- Shows the robot's state: spreads the light of an LED in the middle of a small keypad on the wrist.
- Datum: the top of the keypad's circuit board.
- The LED needs a free space 8 mm wide and 3 mm high.
- Above lies a soft silicone keypad with an 11.6 mm round hole. Its underside is 2.4 mm over the board, its top 4.4 mm.
- The nearest key switches are centred 17 mm from the lens's axis; stay within 20 mm diameter.
- A thumb may press on it. It must neither fall out nor sink in.
- Dry rooms, wiped with a damp cloth. 2,000 a year.

It must pass light and look clean, so I mould it in acrylic as a simple round cap that leaves a two-part mould.

The top is 12 mm across in the keypad's 11.6 mm hole, so the silicone grips it all round and keeps out the damp cloth. It stands 1 mm proud of the keypad, which makes it visible from the side.

A 14 mm collar, 2.4 mm high, fills the gap between board and keypad. The lens therefore cannot be pulled out, and a thumb's push goes down the skirt into the board, not onto the LED. The hollow is 9.6 mm wide at the board, narrows to 8.6 mm, and is 3.6 mm high. That clears the LED and leaves 1.8 mm of acrylic over it.

The part in build123d (millimetres):

```python
"""Status lens. Its skirt stands on the board, and its collar lies under the keypad."""

import math
from build123d import *

LENS_R = 6


def chamfered(profile):
    """The corners of a profile; a third number at a corner is its chamfer."""
    points = []
    for before, corner, after in zip([profile[-1], *profile], profile, [*profile[1:], profile[0]]):
        if len(corner) == 2:
            points.append(corner)
            continue
        for other in (before, after):
            share = corner[2] / math.dist(corner[:2], other[:2])
            points.append(tuple(c + (o - c) * share for c, o in zip(corner[:2], other)))
    return points


profile = [(LENS_R - 1.2, 0), (LENS_R + 1, 0), (LENS_R + 0.9, 2.4), (LENS_R, 2.4), (LENS_R - 0.05, 5.4), (0, 5.4), (0, 3.6), (LENS_R - 1.7, 3.6)]
angle = 360

with BuildPart() as body:
    with BuildSketch(Plane.XZ.rotated((0, 0, -angle / 2 if angle < 360 else 0))):
        with BuildLine():
            Polyline(*chamfered(profile), close=True)
        make_face()
    revolve(axis=Axis.Z, revolution_arc=angle)

result = body.part
```
